An optical force probe, glued to this part, is lowered into a saline bath to hold a living cell. The microscope's lamp shines from above.

Datum: line of the two fixing screws; x forward, z up from the seat. In use the seat slopes 45° down toward the probe, adjustable by 12° either way.

- Seat: flat pocket, 22.8 mm wide and 1.5 mm deep, from x = -7.6 to 12.8. M2 screws at y = ±6.
- Probe: glass block, 3 mm wide and 5 mm long, with a thin cell rod that reaches 0.5 mm further. Its back edge lies at x = 40.8, z = -17.2 on the part's upper face, and it points 37° below the seat's plane. It needs 3 mm of length for the glue.
- The probe's fibre, in a 0.9 mm jacket, comes back along the middle to the seat. It may not bend tighter than 30 mm radius, so it needs room at any corner.
- Shade as little of the lamp's light as possible.
- Load: 2.5 N at the tip with other tools.
- 30 a year.

The bath rules out plain steel, so the stem is stainless 316. Thirty flat pieces a year suit laser cutting and one bend. The sheet is 1.5 mm thick and lies flush in its pocket.

The foot is 22.5 mm wide with two 2.4 mm holes. It bends down by 37° just beyond the seat, with an inside radius of 1.5 mm. The sloping part is 33 mm long and narrows from 22.5 to 4 mm, just wider than the glass. Its last 3 mm take the glue.

A large window leaves two legs, each 2.5 mm wide, in a flat V. It lets light past and gives the fibre room to round the corner instead of being forced over it. The window runs through the bend, so only the legs are bent. The last 12 mm stay solid.

If 2.5 N acted square to the slope at the rod's tip, the legs would see 2.5 x 38.6 / (2 x 2.5 x 1.5² / 6) = 51 MPa at the seat's edge, which 316 bears easily.

CAD program (build123d, mm):

```python
"""Probe stem. The line of the fixing screws, the brief's datum, lies at x = 29.5 here; z = 0 is the seat."""

from build123d import *

CLEAR = {2: 2.4, 2.5: 2.9, 3: 3.4, 4: 4.5}
STEM_T, STEM_W, STEM_X0, STEM_BEND_X, STEM_BEND, STEM_R, STEM_L = 1.5, 22.5, 24, 44.5, 37, 1.5, 33
STEM_LEG = 2.5
STEM_TIP_W = 4
STEM_WINDOW_X = 39
STEM_WINDOW_L = 21
STEM_SCREWS = [(29.5, -6), (29.5, 6)]
UP = (0, 0, 1)
ON_FLOOR = (Align.CENTER, Align.CENTER, Align.MIN)


def block(x0, x1, y0, y1, z0, z1, mode=Mode.ADD):
    with Locations(((x0 + x1) / 2, (y0 + y1) / 2, (z0 + z1) / 2)):
        Box(abs(x1 - x0), abs(y1 - y0), abs(z1 - z0), mode=mode)


def rod(points, way, d, length, mode=Mode.ADD):
    with Locations(*[Plane(p, z_dir=way) for p in points]):
        Cylinder(d / 2, length, align=ON_FLOOR, mode=mode)


def drill(points, way, d, depth):
    rod(points, way, d, depth, Mode.SUBTRACT)


def at_z(points, z):
    return [(x, y, z) for x, y in points]


def both(value):
    return (-value, value)


def stem_flat():
    """Outline and window of the stem's bent leg, measured from the end of the bend."""
    inner = STEM_W / 2 - STEM_LEG
    slope = (STEM_W - STEM_TIP_W) / 2 / STEM_L
    return [(0, -STEM_W / 2), (STEM_L, -STEM_TIP_W / 2), (STEM_L, STEM_TIP_W / 2), (0, STEM_W / 2)], [(0, -inner), (STEM_WINDOW_L, slope * STEM_WINDOW_L - inner), (STEM_WINDOW_L, inner - slope * STEM_WINDOW_L), (0, inner)]


STEM_BEND_AXIS = Axis((STEM_BEND_X, 0, -STEM_R), (0, 1, 0))
STEM_LEG_PLACE = Pos(STEM_BEND_X, 0, -STEM_R) * Rot(0, STEM_BEND, 0) * Pos(0, 0, STEM_R)

outline, window = stem_flat()
with BuildPart() as stem:
    block(STEM_X0, STEM_BEND_X, *both(STEM_W / 2), 0, STEM_T)
    block(STEM_WINDOW_X, STEM_BEND_X, *both(STEM_W / 2 - STEM_LEG), 0, STEM_T, Mode.SUBTRACT)
    drill(at_z(STEM_SCREWS, 0), UP, CLEAR[2], STEM_T)
    revolve(stem.faces().group_by(Axis.X)[-1], STEM_BEND_AXIS, STEM_BEND)
    with BuildSketch(Plane(STEM_LEG_PLACE)):
        Polygon(*outline, align=None)
        Polygon(*window, align=None, mode=Mode.SUBTRACT)
    extrude(amount=STEM_T)

result = stem.part
```
